In a toy robot a push rod folds the arms. If a child holds an arm, the rod must still finish its stroke. This part sits between the two and gives way.

Heights are below the elbow axis. The rod, 1.6 mm across, comes from below; its head is 3.6 mm across and 1 mm high, with its top at 36 when at rest. It rises 8.4 mm. The elbow's finger rests on this part at 7.8, straight above the rod, and needs 7.5 mm of lift.

The part slides in a channel 7 mm wide and 5.8 mm deep, from 3.4 mm in front of the rod's axis to 2.4 mm behind. The channel's floor is at 39.3. A coil spring, 4.2 mm outside, gives 8 N at 23 mm length and 13 N when the rod has moved its full stroke alone. Rod and spring are put in from the rear. 60,000 a year.

The part has to be stiff up to 8 N and yield beyond it. A cage does that. The spring is caught, already pressed, between the rod's head on the cage's floor and the cage's roof 24 mm higher. Below 8 N, rod and cage move as one. Above it, the head leaves the floor and the spring shortens.

The cage is 6.8 mm wide and 5.6 mm deep, which leaves 0.1 mm a side in the channel. It is open at the rear, so rod and spring drop in sideways; a slot in the floor, 1.8 mm wide, takes the rod. Floor and roof are 1.5 mm thick. The side walls of 1.15 mm, with the front wall, carry at most the spring's 8 N, at about 1 MPa with bending. Once the head has left the floor they carry nothing: the spring then pushes through the roof on the finger.

A tongue 5 mm wide rises from the roof to meet the finger on the rod's line, so the push does not tilt the cage.

Acetal slides on the channel without much wear. The open side lets a plain two-part mould form it.

The model, in build123d:

```python
"""Tappet. A cage for the rod's head and its spring. It is solid up to 8 N and gives way when a forearm is held or pulled.

Z is the height above the ground under the standing robot, with the elbow axis at z = 178. The rod's axis is x = y = 0, and +y is the rear.
"""

import math
from build123d import *

DRAFT = 1  # degrees on walls
FIT_DRAFT = 0.52
PLAY = 0.1
PIVOT_Z = 37.5  # lift axis above the floor
ELBOW_Y = -6
ELBOW_Z = 178
ELBOW_FOLD = 72
FINGER_DROP = 7.8
CAM_SPARE = 0.9  # the cam lifts so much further than the elbows' stop needs; the tappet's spring takes up what the plays leave of it
ROD_D = 1.6
ROD_HEAD = (3.6, 1)
ROD_STROKE = -ELBOW_Y * math.radians(ELBOW_FOLD) + CAM_SPARE
CAM_R = 9.8
TAPPET_HALF, TAPPET_Y, TAPPET_ROOM, TAPPET_END = 3.4, (-3.3, 2.3), (141, 165), 1.5
ROD_Z = (PIVOT_Z - CAM_R - ROD_STROKE + 0.01, TAPPET_ROOM[0] + ROD_HEAD[1])
TAPPET_SPRING = dict(wire=0.5, outer=4.2, length=TAPPET_ROOM[1] - ROD_Z[1])


def spot(axis, u, v, w):
    """The point w along an axis and (u, v) across it: (y, z) for x, (x, z) for y, (x, y) for z."""
    return Vector({"x": (w, u, v), "y": (u, w, v), "z": (u, v, w)}[axis])


def both(half):
    """A whole outline from its half at positive u."""
    return [*half, *[(-p[0], *p[1:]) for p in half[::-1] if p[0]]]


def rect(u0, u1, v0, v1, radius=0):
    return [(u0, v0, radius), (u1, v0, radius), (u1, v1, radius), (u0, v1, radius)]


def corners(points):
    """Each corner of an outline with its radius and the directions to the corners before and after it."""
    flat = [Vector(p[0], p[1]) for p in points]
    for k, p in enumerate(points):
        yield flat[k], p[2] if len(p) > 2 else 0, (flat[k - 1] - flat[k]).normalized(), (flat[(k + 1) % len(flat)] - flat[k]).normalized()


def inset(points, by):
    """An outline moved inward; its radii follow."""
    hand = math.copysign(1, sum(a[0] * b[1] - a[1] * b[0] for a, b in zip(points, [*points[1:], points[0]])))
    moved = []
    for corner, radius, back, on in corners(points):
        first, second = Vector(back.Y, -back.X) * hand, Vector(-on.Y, on.X) * hand
        new = corner + (first + second) * (by / (1 + first.dot(second)))
        moved.append((new.X, new.Y, radius and max(radius - math.copysign(1, on.cross(back).Z * hand) * by, 0.25)))
    return moved


def outline(axis, points, w):
    """A closed wire across an axis through corners (u, v) or (u, v, radius)."""
    runs = []
    for corner, radius, back, on in corners(points):
        half = math.acos(max(back.dot(on), -1)) / 2
        run = [corner + back * (radius / math.tan(half)), corner + (back + on).normalized() * (radius / math.sin(half) - radius), corner + on * (radius / math.tan(half))] if radius else [corner]
        runs.append([spot(axis, p.X, p.Y, w) for p in run])
    edges = []
    for run, following in zip(runs, [*runs[1:], runs[0]]):
        edges += [Edge.make_three_point_arc(*run)] if len(run) > 1 else []
        edges.append(Edge.make_line(run[-1], following[0]))
    return Wire(edges)


def facets(axis, levels):
    """A ruled loft through outlines: (w, corners) for each level."""
    return Solid.make_loft([outline(axis, points, w) for w, points in levels], ruled=True)


def prism(axis, points, start, end, draft=DRAFT):
    """An outline extruded from start to end, narrowing by its draft."""
    if draft:
        return facets(axis, [(start, points), (end, inset(points, abs(end - start) * math.tan(math.radians(draft))))])
    return Solid.extrude(Face(outline(axis, points, start)), spot(axis, 0, 0, end - start))


def join(*solids):
    add(list(solids))


def cut(*solids):
    add(list(solids), mode=Mode.SUBTRACT)


(low, high), (front, back), room = TAPPET_ROOM, TAPPET_Y, TAPPET_SPRING["outer"] / 2 + 0.15
with BuildPart() as tappet:
    join(prism("y", rect(-TAPPET_HALF, TAPPET_HALF, low - TAPPET_END, high + TAPPET_END, 0.6), back, front, FIT_DRAFT), prism("y", rect(-2.5, 2.5, high + 1, ELBOW_Z - FINGER_DROP - 0.01), 1.2, -1.2, 0))
    cut(prism("z", both([(room, -room, room - 0.1), (room + 0.05, back + 0.5)]), low, high, 0), prism("z", both([(ROD_D / 2 + PLAY, -ROD_D / 2 - PLAY, ROD_D / 2), (ROD_D / 2 + 2 * PLAY, back + 0.5)]), low - 2, low, 0))

result = tappet.part
```
